- Closes the rear of an open equipment bay on a model aeroplane's nose, and passes a camera lead and cooling air into the body.
- Datum: foot of the wall on the centreline. It leans back, rising at 42° from the horizontal; heights are measured up the slope.
- Must end flush with the fuselage: half-width about 49 at the foot and at 22 up, 44 at 43 up, 39 at 50 up, closing at about 58.
- Two upright side pieces, 2 thick, stand with inner faces 22.5 from the centreline. Each has a tab 14 long, centred 28 up.
- Foam behind the wall has an oval air duct, 24 wide and 30 high, centred 29 up.
- The lead's plug is 2.5 × 8 × 14.
- Loads: handling only. Seen from outside, in sun and damp grass.
- 6,000 a year.

A flat piece with a shaped edge and three openings suits laser-cut plywood, and needs no tool of its own. With foam glued behind it and only handling loads, 2 mm is enough. White paint covers the visible face.

The edge follows the fuselage's section in the sloping plane, taken at the middle of the sheet. The two slots are 14.2 × 2.2 mm, so the side pieces' tabs enter with 0.2 mm play.

One round hole serves both lead and air. At 37 mm diameter, centred 27 mm up, it spans 8.5 to 45.5 mm. The duct behind it spans 14 to 44 mm, so the plywood covers none of it, and the plug passes easily. The hole can't grow much: 3.9 mm of plywood is left between it and each slot.

The model, in OpenSCAD:

```openscad
// Nose wall.

$fn = 96;

// Fuselage frames around the wall:
// y, half width, belly, back, widest, fullness above, fullness below
HULL = [
    [45, 40, 44, 139, 96, 0.75, 0.7],
    [75, 45, 37, 143, 95, 0.85, 0.75],
    [112, 49, 33, 144, 95, 0.95, 0.85],
    [160, 51, 32, 145, 95, 0.95, 0.9],
    [230, 53, 32, 146.5, 95, 1, 0.9],
];
DRAFT = 1.5;
THIN_PLY = 2;
TAB_PLAY = 0.2;
DECK_Z = 107;
WALL_Y = 113.5;
WALL_SLOPE = 42;
WALL_HOLE_UP = 27;
WALL_HOLE_D = 37;
CHEEK_X = 22.5;
WALL_TAB_UP = 28;
NOSE_TAB = 14;

CURVE_STEPS = 120;
eps = 0.01;

function frame_step(k) =
    let (d = HULL[k + 1] - HULL[k])
    norm([d[0], max(abs(d[1]), abs(d[2]), abs(d[3]))]);

function rate(k) = (HULL[k + 1] - HULL[k]) / frame_step(k);

function slope(k) =
    let (a = rate(k - 1), b = rate(k))
    [for (i = [0 : len(a) - 1]) a[i] * b[i] > 0 ? 2 * a[i] * b[i] / (a[i] + b[i]) : 0];

// Frame at a fractional row number, on curves that pass through the given rows and never overshoot them.
function faired(row) =
    let (k = min(floor(row), len(HULL) - 3), t = row - k, h = frame_step(k))
    (1 + 2 * t) * pow(1 - t, 2) * HULL[k]
    + t * pow(1 - t, 2) * h * slope(k)
    + t * t * (3 - 2 * t) * HULL[k + 1]
    + t * t * (t - 1) * h * slope(k + 1);

function bezier(p, u) =
    pow(1 - u, 3) * p[0] + 3 * u * pow(1 - u, 2) * p[1]
    + 3 * u * u * (1 - u) * p[2] + pow(u, 3) * p[3];

// Point on the upper quarter of a frame, which leaves the centre seam with draft.
function hull_point(row, u) =
    let (
        f = faired(row),
        y = f[0], half = f[1], back = f[3], widest = f[4], full = f[5],
        fall = full * half * tan(DRAFT)
    )
    bezier([
        [0, y, back],
        [full * half, y, back - fall],
        [half, y, widest + full * (back - fall - widest)],
        [half, y, widest]
    ], u);

// Height of a point above the middle of the sloping sheet.
function above_sheet(p) =
    (p[2] - DECK_Z) * cos(WALL_SLOPE) - (p[1] - WALL_Y) * sin(WALL_SLOPE) + THIN_PLY / 2;

// Where the hull line at u passes through the middle of the sheet.
function crossing(u, low = 1, high = 3, n = 32) =
    let (mid = (low + high) / 2, p = hull_point(mid, u))
    n == 0 ? p
    : above_sheet(p) > 0 ? crossing(u, mid, high, n - 1)
    : crossing(u, low, mid, n - 1);

// The fuselage's section in the middle of the sheet, drawn on that sheet.
module hull_slice() {
    side = [for (i = [0 : CURVE_STEPS])
        let (p = crossing(i / CURVE_STEPS))
        [p[0], (p[1] - WALL_Y) * cos(WALL_SLOPE) + (p[2] - DECK_Z) * sin(WALL_SLOPE)]];
    polygon(concat(
        side,
        [for (i = [CURVE_STEPS : -1 : 1]) [-side[i][0], side[i][1]]]
    ));
}

module wall() {
    difference() {
        linear_extrude(THIN_PLY)
            intersection() {
                hull_slice();
                translate([-60, 0]) square([120, 80]);
            }

        for (s = [-1, 1])
            translate([s * (CHEEK_X + THIN_PLY / 2), WALL_TAB_UP, THIN_PLY / 2])
                cube([THIN_PLY + TAB_PLAY, NOSE_TAB + TAB_PLAY, THIN_PLY + 2 * eps], center = true);

        translate([0, WALL_HOLE_UP, -eps])
            cylinder(d = WALL_HOLE_D, h = THIN_PLY + 2 * eps);
    }
}

wall();
```
